At push-off an ankle block comes to rest on a rubber disc, 25 mm across and 7 mm thick. We need the adjustable piece that holds this disc under the block's nose. The load is 7.0 kN along its axis, at every step.

The nose is 13 mm thick and tapped M16 × 1.5 right through; its underside is the datum. A recess of 28 mm diameter gives room beside whatever sits below it. The disc's back must move from about 4 to 15 mm below the datum. The fitter works from above with a screwdriver, and a brass-tipped set screw in the nose's side, at half its thickness, locks the thread. Up to 8 mm may stand out on top. Keep it light, and expect water. Make 1,000 a year.

A large hollow screw with a head does it. It is turned from aluminium 7075-T6, drilled, threaded, slotted and anodised.

The stem is 20 mm long. Backed out by 7¼ turns, or 10.9 mm, it still has about 8 mm of thread in the nose and reaches past the set screw. Run right in, it stands about 6.5 mm out on top.

A 10 mm bore, 15 mm deep, saves mass. The ring left inside the thread is about 79 mm², so 7.0 kN gives 89 MPa. The bore stops 5 mm short of the head, which stays solid behind the disc.

The head is 27 mm across, 0.5 mm clear all round in the recess, and 3.8 mm thick, with a back that tapers to 21 mm. A recess 0.5 mm deep centres the disc for gluing. Below the thread runs a fully rounded relief, 13.7 mm in diameter, since head and stem meet there. The slot is 2 mm wide.

CAD program (build123d, mm):

```python
"""Stop screw. From the back of its head, whose recess takes the front buffer."""

from build123d import *

STOP_D = 16
STOP_L = 20
STOP_HEAD_D = 27
STOP_BACK_D = 21
STOP_HEAD_T = 3.8
STOP_RIM_T = 1.8
STOP_RECESS = 0.5
STOP_BORE_D, STOP_BORE_L = 10, 15  # the stem is hollow above its neck
STOP_NECK_D, STOP_NECK_L, STOP_SLOT_W, STOP_SLOT_DEEP = 13.7, 2.5, 2, 1.5  # the thread's relief is fully round
BUFFER_D = 25
UP = (Align.CENTER, Align.CENTER, Align.MIN)

face = -STOP_HEAD_T
with BuildPart() as stop:
    with BuildSketch(Plane.XZ):
        Polygon((0, face + STOP_RECESS), (BUFFER_D / 2, face + STOP_RECESS), (BUFFER_D / 2, face), (STOP_HEAD_D / 2, face), (STOP_HEAD_D / 2, face + STOP_RIM_T), (STOP_BACK_D / 2, 0),
                (STOP_D / 2, STOP_NECK_L / 2), (STOP_D / 2, STOP_L - 1), (STOP_D / 2 - 1, STOP_L), (0, STOP_L), align=None)
        with Locations((STOP_NECK_D / 2, 0)):
            SlotOverall(2 * STOP_NECK_L, STOP_NECK_L, align=Align.MIN, mode=Mode.SUBTRACT)
    revolve()
    with Locations((0, 0, STOP_L - STOP_SLOT_DEEP)):
        Box(STOP_HEAD_D, STOP_SLOT_W, STOP_L, align=UP, mode=Mode.SUBTRACT)
    with Locations((0, 0, STOP_L)):
        Hole(STOP_BORE_D / 2, STOP_BORE_L)

result = stop.part
```
